- Corner upright of a welded machine frame, 1,470 wide and 1,485 deep outside. It ties floor, waist and roof rails together.
- From its lower end up: side rails, 80 high, are welded on at 40, 748 and 1,666 mm (centres); cross rails, 40 high, at 20 and 768. All are cut to suit the post.
- The roof sheet lies at 1,706 mm. A plate with an M20 levelling foot is welded to the lower end.
- A finished table plate, 1,320 mm deep, must slide in sideways between the front and rear posts.
- Load: 3.5 kN down if the machine stands on two feet; 540 N sideways at the waist from the moving axes.
- Indoors, coated with the frame. 180 a year.

The table decides the width. (1,485 − 1,320) / 2 leaves 82.5 mm for a post, so I take 80 x 80 square tube, which passes the plate with 2.5 mm a side.

Weight asks for little: 3.5 kN on about 910 mm² is 4 MPa. Sway matters more. Between the side rails 628 mm stand free, and with both ends held the tube gives 540 x 628³ / (12 x 210,000 x 894,000) = 0.06 mm. A 60 mm tube of the same wall would give two and a half times that.

The wall is 3 mm, in S235, which welds readily to the rails. The post is sawn square to 1,706 mm and has no holes, so it fits any corner that carries nothing but rails.

The part in build123d (millimetres):

```python
"""Post."""

from build123d import *

HEIGHT = 1800
POST = 80
TUBE_WALL, TUBE_R = 3, 4
FRAME_Z = 92
ROOF_T = 2
TOP_Z = HEIGHT - ROOF_T


def tube(plane, w, h, length, wall=TUBE_WALL, r=TUBE_R):
    """A length of hollow section, centred on the plane."""
    with BuildSketch(plane) as section:
        RectangleRounded(w, h, r)
        RectangleRounded(w - 2 * wall, h - 2 * wall, r - wall, mode=Mode.SUBTRACT)
    extrude(section.sketch, amount=length / 2, both=True)


POST_H = TOP_Z - FRAME_Z

with BuildPart() as post:
    tube(Plane.XY.offset(POST_H / 2), POST, POST, POST_H)

result = post.part
```
